Under each corner of a bobbin trolley's deck frame hangs a block by which the trolley is lashed down for transport.

- The frame's corner is made of 50.8 mm square tubes. Its underside is 196 above the floor.
- The block is centred 45 in from both outer faces of the frame.
- A 14 mm lashing pin passes right through it, level and parallel to the trolley's short side, 62 below the frame. The pin goes in by hand.
- Pull on the pin: 2 kN.
- Keep at least 90 clear above the floor.

Twelve go into each cell, 600 a year.

A short piece of square tube already has the two parallel walls that a cross pin needs, so I saw it from 76.2 x 3.2 box section in S235 and only drill it. At 76.2 its two outer walls lie wholly under the frame's tubes, where they can be welded.

It is 90 long, which leaves 106 to the floor. The 16 mm holes stand 28 above the lower end, so 20 of metal remains under the pin, and the pin has 2 of play for fitting by hand. Each wall takes half the pull: 1,000 N over 14 x 3.2 is 22 MPa. The holes are drilled in a jig so that they line up.

The model, in OpenSCAD:

```openscad
// Guide block.

$fn = 96;

eps = 1;

// A sawn length of a section, standing on z = 0.
w = 76.2;
h = 76.2;
wall = 3.2;
length = 90;

// cross hole
cross_hole_d = 16;
cross_hole_z = 28;

module rounded_rectangle(w, h, r) {
    offset(r = r)
        square([w - 2 * r, h - 2 * r], center = true);
}

module bar() {
    linear_extrude(height = length)
        difference() {
            rounded_rectangle(w, h, 1.5 * wall);
            rounded_rectangle(w - 2 * wall, h - 2 * wall, 0.5 * wall);
        }
}

difference() {
    bar();
    translate([0, 0, cross_hole_z])
        rotate([90, 0, 0])
            cylinder(d = cross_hole_d, h = h + 2 * eps, center = true);
}
```
